A small valve member is needed to hold back pilot oil at 315 bar on the sharp edge of a 1.5 mm hole, 1.77 mm² x 31.5 MPa = 56 N, and to bear 90 N there in a fault. Behind that edge a 5 mm guide bore runs back 10.5 mm to its mouth, and a 2 mm hole drilled right across it, 4.1 mm behind the edge, drains the oil; a spring of 8 mm outside and 5.2 mm inside diameter, 27 N/mm, pushes on the member 13.5 mm behind the edge, and the end of a push rod inside the spring comes as near as 21.25 mm, where 1.5 mm of lift must remain. It passes up to 1.2 L/min of filtered mineral oil, works in any position and is made 3,000 times a year.

Sealing on a sharp 1.5 mm edge takes a hard, true cone, so the piece is turned from 100Cr6, hardened through, and its guide and cone are ground together.

The cone stands at 20° to the axis and its tip reaches 1.2 mm into the hole. The 4.9 mm shank has 0.1 mm of play in the guide, which lets the cone centre itself on the edge.

At 1.2 L/min and 315 bar the opening is 20,000 mm³/s / (0.7 x 269,000 mm/s) = 0.11 mm², a lift of 0.11 / (π x 1.5 x sin 20°) = 0.07 mm. The spring force then rises by only 2 N.

A 7.5 mm collar, 2 mm thick, carries the spring. It stays 1 mm clear of the guide's mouth, so only the seat stops its closing. Behind it a 4.8 mm pin, 6.25 mm long, keeps the spring in line and ends 1.5 mm short of the push rod at its nearest.

The model, in CadQuery:

```python
"""Pilot cone."""

import cadquery as cq
from math import radians, tan

EDGE = 0.5
SEAT_D = 1.5
CONE_D = 5
CONE_ANGLE = 20
CONE_TIP = 1.2
CONE_PLAY = 0.1
CONE_L, CONE_COLLAR, SPRING_PIN_D, SPRING_PIN_L = 13.5, 2, 4.8, 6.25
ROD_D = 7.5


def barrel(d, z0, z1, edge=EDGE):
    """Outline of a cylinder with both edges broken."""
    return [(d / 2 - edge, z0), (d / 2, z0 + edge), (d / 2, z1 - edge), (d / 2 - edge, z1)]


def spring_pin(shoulder):
    """Outline of a pin that guides the pilot spring."""
    return [*barrel(SPRING_PIN_D, shoulder - SPRING_PIN_L, shoulder)[:2], (SPRING_PIN_D / 2, shoulder)]


def steps(z, *rows):
    """Outline of stepped cylinders from z, a row (diameter, up to) each."""
    return [point for (d, end), start in zip(rows, [z, *(row[1] for row in rows)]) for point in ((d / 2, start), (d / 2, end))]


CONE_R, CONE_SLOPE = (CONE_D - CONE_PLAY) / 2, tan(radians(CONE_ANGLE))
CONE_NOSE = [(CONE_R, CONE_COLLAR - CONE_L), (CONE_R, (SEAT_D / 2 - CONE_R) / CONE_SLOPE), (SEAT_D / 2 - CONE_TIP * CONE_SLOPE, CONE_TIP)]
CONE_OUT = [*spring_pin(-CONE_L), *steps(-CONE_L, (ROD_D, CONE_COLLAR - CONE_L)), *CONE_NOSE]

result = (
    cq.Workplane("XZ")
    .polyline([*CONE_OUT, (0, CONE_OUT[-1][1]), (0, CONE_OUT[0][1])])
    .close()
    .revolve(360, (0, 0, 0), (0, 1, 0))
)
```
